Dust must stay out of a greased cam follower at both ends, where a turning ring meets a fixed steel rim. Heights count from the floor of the ring's recess.

- Ring: groove 34.3 mm in diameter from 0 to 1.3 mm, then a 33.6 mm mouth up to the ring's face at 2.85 mm. The seal turns with the ring and is pushed in from outside.
- Fixed rim: 30.7 mm, cylindrical from 1.35 to 2.45 mm. It enters from the ring's face, led by a slope that starts at 29.5 mm. The ring floats 0.15 mm either way.
- Steel case to bond to: a 0.4 mm flange, 33 mm across, on the floor; a 0.2 mm collar of 31.2 mm bore, 1.1 mm high.
- Up to 3,200 rpm, -20 to +120 °C, oil mist and carton dust.
- Old grease must escape outwards under gun pressure.
- 40,000 a year.

Nitrile rubber stands grease and oil mist and lasts at 100 °C, but bears 120 °C only briefly. So the seal as drawn misses the top of the range in steady running: for long spells above 100 °C the rubber must change to hydrogenated nitrile, which lasts at 120 °C and also stands grease, oil mist and -20 °C. It is compression moulded over the steel case, with the mould parting at the lip's end face and the rim's back edge, off the bands that seal.

The rim is 34.6 mm as moulded, so the groove squeezes it by 0.3 mm on diameter. It slopes both ways from a 0.3 mm band, which lets it snap past the 33.6 mm mouth. The 33.2 mm bead behind it clears the mouth and gives the assembly sleeve a face to push on.

The lip leans outward, to keep dust out and lift when grease pushes from inside. At 30.5 mm it grips the rim by 0.1 mm a side as moulded, and the squeezed rim tightens it further. It is still wider than the 29.5 mm start of the slope, so it climbs on. Its band lies at 1.9 to 2.2 mm, on the cylinder throughout the float.

The part in FreeCAD (millimetres):

```python
"""Seal."""

import math

import FreeCAD as App
import Part
from FreeCAD import Vector

FLANGE_D = 30.7
GROOVE_D, GROOVE_W = 34.3, 1.3
SEAL_H, SEAL_BEAD_D, SEAL_BEAD_W = 2.2, 33.2, 0.6
RIM_GRIP, RIM_LEAD, RIM_BAND = 0.3, 0.6, 0.3  # the grip is on the groove's diameter; the rim slopes both ways, to snap past the mouth
LIP_GRIP, LIP_BAND, LIP_ROOT = 0.1, 0.3, 0.5  # the lip leans outward; its grip is radial, and the squeezed rim adds 0.2 to it
CASE_D, CASE_BORE, CASE_H, CASE_T, CASE_R = 33, 31.2, 1.1, 0.4, 0.2  # the collar is ironed to half the strip
FLANGE_R = FLANGE_D / 2
RIM_R, LIP_R, COLLAR_R = (GROOVE_D + RIM_GRIP) / 2, FLANGE_R - LIP_GRIP, (CASE_BORE + CASE_T) / 2
CASE_BOND = [(CASE_BORE / 2, CASE_H), (COLLAR_R, CASE_H), (COLLAR_R, CASE_T), (CASE_D / 2, CASE_T), (CASE_D / 2, 0)]

bead = SEAL_BEAD_D / 2

# The outline runs from one end of the rounded case corner around to the other
points = [(COLLAR_R + CASE_R, CASE_T), *CASE_BOND[3:], (RIM_R, RIM_LEAD), (RIM_R, RIM_LEAD + RIM_BAND), (bead, GROOVE_W), (bead, SEAL_H),
          (bead - SEAL_BEAD_W, SEAL_H), (COLLAR_R, CASE_H + LIP_ROOT), (LIP_R + LIP_BAND, SEAL_H), (LIP_R, SEAL_H),
          (LIP_R, SEAL_H - LIP_BAND), *CASE_BOND[:2], (COLLAR_R, CASE_T + CASE_R)]
outline = Part.makePolygon([Vector(r, 0, z) for r, z in points])
inset = CASE_R * (1 - math.sqrt(0.5))
corner = Part.Arc(Vector(COLLAR_R, 0, CASE_T + CASE_R),
                  Vector(COLLAR_R + inset, 0, CASE_T + inset),
                  Vector(COLLAR_R + CASE_R, 0, CASE_T)).toShape()
section = Part.Face(Part.Wire(outline.Edges + [corner]))
seal = section.revolve(Vector(0, 0, 0), Vector(0, 0, 1), 360)

result = seal
Part.show(result)
```
